Turning an air cylinder's stroke into the swing of a gripper's fork is this piece's job. It sits on a 35 mm shaft with a 10 × 8 × 32 mm key, and its far end turns on a 10 mm pin, 130 mm from the shaft's axis and 7.5° from the key's direction, toward the cylinder. The pin sits in a clevis 30 mm square, with a slot 14.6 mm wide that ends 30 mm behind the pin. Clevis and lever come within 47° of each other. The pin's force reaches 1,500 N, which makes 192 N m at the shaft. The lever works in a window 54 mm wide, in dust, and swings with every bag. Per year: 200.

Key pressure settles the material. 192 N m at a radius of 17.5 mm is 11 kN, on 22 mm of straight key standing 3 mm into the hub: 166 MPa. That suits C45, and would leave aluminium little in hand.

The hub is 24 mm thick with a radius of 27, which leaves 9.5 mm round the bore. The keyway points into the lever, where there is more metal. Toward the pin the lever thins to a 14 mm tongue, with 0.3 mm on each side in the clevis. On the cylinder's side its edge steps in from 27 to 11 mm off the centreline. Without that step it would run into the bottom of the clevis slot at 47°.

The eye is bored 12 mm for a dry bush, which needs no grease in the dust; 1,500 N on 10 × 12 mm is 12.5 MPa. Outline and both bores are milled in one set-up to hold the 130 mm. The keyway is broached, an M8 set screw fixes the lever endwise, and it is zinc plated.

The model, in CadQuery:

```python
"""Lever."""

import math
import cadquery as cq

HUB_KEYWAY = 3.3  # DIN 6885
LEAD_IN = 0.5
OPEN = 50
SHAFT_MID = 35
LEVER, LEVER_LEAN, LEVER_HUB, LEVER_EYE, LEVER_T, TONGUE_T, LEVER_STEP = 130, 42.5, 27, 11, 24, 14, (80, 94)
LEVER_KEY = 10
SET_SCREW = 8
PIN_BUSH = 12
BOTH = (1, -1)


def polar(r, angle, centre=(0, 0)):
    return centre[0] + r * math.cos(math.radians(angle)), centre[1] + r * math.sin(math.radians(angle))


LEVER_ANGLE = 90 - (OPEN - LEVER_LEAN)


def lever_blank():
    """Drawn along +x, then stood up; a shoulder keeps it clear of the clevis."""
    lean = math.degrees(math.asin((LEVER_HUB - LEVER_EYE) / LEVER))
    hub, eye = polar(LEVER_HUB, 90 - lean), polar(LEVER_EYE, 90 - lean, (LEVER, 0))
    shoulder, throat = (LEVER_STEP[0], -LEVER_HUB), (LEVER_STEP[1], -LEVER_EYE)
    return (
        cq.Workplane("XZ", origin=(0, LEVER_T / 2, 0))
        .moveTo(0, -LEVER_HUB)
        .lineTo(*shoulder)
        .lineTo(*throat)
        .lineTo(LEVER, -LEVER_EYE)
        .threePointArc((LEVER + LEVER_EYE, 0), eye)
        .lineTo(*hub)
        .threePointArc((-LEVER_HUB, 0), (0, -LEVER_HUB))
        .close()
        .extrude(LEVER_T)
        .edges(cq.selectors.BoxSelector((shoulder[0] - 1, -1, shoulder[1] - 1), (throat[0] + 1, 1, throat[1] + 1)))
        .fillet(8)
    )


lever = lever_blank()

# the tongue that enters the clevis
for s in BOTH:
    lever = lever.cut(
        cq.Workplane("XY")
        .box(LEVER, (LEVER_T - TONGUE_T) / 2, LEVER, centered=(False, True, True))
        .translate((LEVER_STEP[0], s * (LEVER_T + TONGUE_T) / 4, 0))
    )

# shaft and pin bores with their lead-ins
bores = cq.Workplane("XZ", origin=(0, LEVER_T / 2, 0))
lever = (
    lever.cut(bores.circle(SHAFT_MID / 2).extrude(LEVER_T))
    .cut(bores.center(LEVER, 0).circle(PIN_BUSH / 2).extrude(LEVER_T))
    .edges(cq.selectors.BoxSelector((-1, -LEVER_T, -1), (1, LEVER_T, 1)))
    .chamfer(LEAD_IN)
    .edges(cq.selectors.NearestToPointSelector((LEVER, TONGUE_T / 2, 0)))
    .chamfer(LEAD_IN)
)

lever = lever.rotate((0, 0, 0), (0, 1, 0), -LEVER_ANGLE)

# keyway and set screw
lever = lever.cut(
    cq.Workplane("XY").box(LEVER_KEY, LEVER_T, SHAFT_MID / 2 + HUB_KEYWAY, centered=(True, True, False))
).cut(cq.Workplane("XY").circle(SET_SCREW / 2).extrude(-LEVER_HUB))

result = lever
```
